The shaft holds a drone motor's rotating bell in its bearings against 230 N of upward propeller thrust, while the torque goes straight from bell to propeller. Downward from the bell's top face it meets an 8 mm long bore of 12 mm in the bell, a 2 mm spacer with a 12.1 mm bore, a 12 mm bearing, a 32 mm sleeve and a second bearing, whose lower face is 54 mm down and is held by an M5 × 10 screw with a 2 mm washer. Above the bell's face, a propeller hub with a 16 mm bore must be centred; the motor works in wet chemical dust, is opened for new bearings, and 1,600 shafts are needed each year.

Thrust tries to pull the bell off upward, so the shaft has a head. It goes in from above and its 16 mm head lies on the bell, which makes the joint positive instead of relying on a press fit. The head stands up 2.5 mm and centres the hub with 0.05 mm of play.

Two diameters do the rest. The part in the bell is 12.03 mm and presses in; the part in the bearings is 11.99 mm and slides, so the motor can be opened. The step between them falls inside the spacer, where nothing touches it.

The shaft ends 0.6 mm above the lower bearing's face. The washer therefore clamps the bearing rings and never bottoms on the shaft, and the screw still engages 7.4 mm. 303 stainless resists the spray and cuts well. Both seats are turned in one chucking and then ground, so they share an axis.

CAD program (FreeCAD, mm):

```python
"""Motor shaft. z runs up its axis, and the bell's top face lies at z = 80."""

import FreeCAD as App
import Part
from FreeCAD import Vector

PITCH = {2: 0.4, 3: 0.5, 4: 0.7, 5: 0.8, 6: 1, 8: 1, 10: 1}  # M8 and M10 are fine threads
LEAD_IN = 0.5
SHAFT_THREAD = 11
BEARING_ID = 12
PILOT_PLAY = 0.05
BELL_ROOF = 72
BELL_BOSS = (42, 80)
SHAFT_HEAD = (16, 2.5)
SHAFT_END = 26.6
SHAFT_PRESS = 0.03
SHAFT_PLAY = 0.01


def spin(section):
    """Revolves a section of (radius, z) corners about z."""
    points = [Vector(r, 0, z) for r, z in section]
    face = Part.Face(Part.makePolygon([*points, points[0]]))
    return face.revolve(Vector(0, 0, 0), Vector(0, 0, 1), 360)


def tapped(shape, place, direction, d, depth):
    """Blind threads, drilled three pitches deeper."""
    shape = shape.cut(Part.makeCylinder(d / 2, depth, place, direction))
    return shape.cut(Part.makeCylinder((d - PITCH[d]) / 2, depth + 3 * PITCH[d], place, direction))


def shaft_section():
    """From the end up: a sliding seat for the bearings, a press seat for the bell, and a head that centres the hub."""
    run, tight, head, top = (BEARING_ID - SHAFT_PLAY) / 2, (BEARING_ID + SHAFT_PRESS) / 2, (SHAFT_HEAD[0] - PILOT_PLAY) / 2, BELL_BOSS[1] + SHAFT_HEAD[1]
    return [(run - LEAD_IN, SHAFT_END), (run, SHAFT_END + LEAD_IN), (run, BELL_ROOF - 1.5), (tight, BELL_ROOF - 1), (tight, BELL_BOSS[1]), (head, BELL_BOSS[1]), (head, top - LEAD_IN), (head - LEAD_IN, top)]


section = shaft_section()
shaft = spin([(0, SHAFT_END), *section, (0, section[-1][1])])
shaft = tapped(shaft, Vector(0, 0, SHAFT_END), Vector(0, 0, 1), 5, SHAFT_THREAD)

result = shaft.removeSplitter()
Part.show(result)
```
